Needed: 120 a year of a small fixed abutment on the side of a tracked vehicle's hull. A jack screw works in it and pushes the track's front wheel carrier forward.

Take the line through two M6 threads in the hull as datum. They lie one above the other, 32 mm apart, in a 10 mm wall. The M8 jack screw runs horizontally, midway between them and 10 mm off the hull. It pushes back with up to 1,330 N when the track pulls hardest.

The carrier's end comes as close as 14 mm in front of the datum line. Behind, a locknut must find a flat face. The place is wet and muddy, and the tension must not drift.

This is a plain block with three holes, so I mill it from 6061-T6 bar and anodise it against the mud.

It is 20 mm long in the screw's direction. That gives the M8 thread 20 mm, two and a half diameters, and leaves 4 mm to the carrier at its nearest. The rear face stays flat for the locknut.

The height of 52 mm puts 10 mm of metal beyond each M6 hole's centre. Between the thread and each 6.6 mm clearance hole there are 8.7 mm.

It stands 20 mm off the hull, so the jack screw runs through its middle. The push is held by friction: two M6 screws at about 9 kN each clamp 18 kN, and at a coefficient of 0.15 that resists 2.7 kN, twice the load.

The part in build123d (millimetres):

```python
"""Jack block, drawn lying on the hull's wall: y runs along the datum line, x to the rear, and z away from the hull.

The origin is on the wall's face, midway between the M6 threads.
"""

from build123d import *

CLEARANCE = {3: 3.4, 4: 4.5, 5: 5.5, 6: 6.6, 8: 9}
CAP_HEAD = {3: 5.5, 4: 7, 5: 8.5, 6: 10, 8: 13}
JACK_SIZE = (20, 52, 20)
JACK_SCREWS = (-16, 16)
JACK_OFFSET = 10
X = Vector(1, 0, 0)
Z = Vector(0, 0, 1)


def seat(origin, normal=Z, x_dir=None):
    """A place on a face, with z pointing out of it."""
    return Plane(origin=Vector(origin), x_dir=x_dir, z_dir=Vector(normal)).location


def spots(points, z=0, normal=Z):
    return [seat((x, y, z), normal) for x, y in points]


def outline(points, radius=0, plane=Plane.XY):
    with BuildSketch(plane) as shape:
        Polygon(*points, align=None)
        if radius:
            fillet(shape.vertices(), radius)
    return shape.sketch


def oblong(xs, ys, radius=0, plane=Plane.XY):
    return outline([(xs[0], ys[0]), (xs[1], ys[0]), (xs[1], ys[1]), (xs[0], ys[1])], radius, plane)


def cut(places, *steps):
    """Sinks a round hole of (diameter, depth) points at each place."""
    with BuildPart() as tool:
        revolve(outline([(0, 0), *[(d / 2, -z) for d, z in steps], *[(0, -steps[-1][1])] * bool(steps[-1][0])], plane=Plane.XZ), Axis.Z)
    with Locations(*places):
        add(tool.part, mode=Mode.SUBTRACT)


def holes(places, diameter, depth):
    cut(places, (diameter, 0), (diameter, depth))


def clearance_holes(places, size, depth, sunk=0):
    head = [(CAP_HEAD[size] + 1.5, 0), (CAP_HEAD[size] + 1.5, sunk)] * bool(sunk)
    cut(places, *head, (CLEARANCE[size], sunk), (CLEARANCE[size], depth))


def block(xs, ys, zs, radius=0, mode=Mode.ADD):
    extrude(oblong(xs, ys, radius, Plane.XY.offset(zs[0])), zs[1] - zs[0], mode=mode)


def around(half):
    return -half, half


long, high, thick = JACK_SIZE
with BuildPart() as jack:
    block(around(long / 2), around(high / 2), (0, thick), 2)
    clearance_holes(spots([(0, z) for z in JACK_SCREWS], thick), 6, thick)
    holes([seat((long / 2, 0, JACK_OFFSET), X)], 8, long)

result = jack.part
```
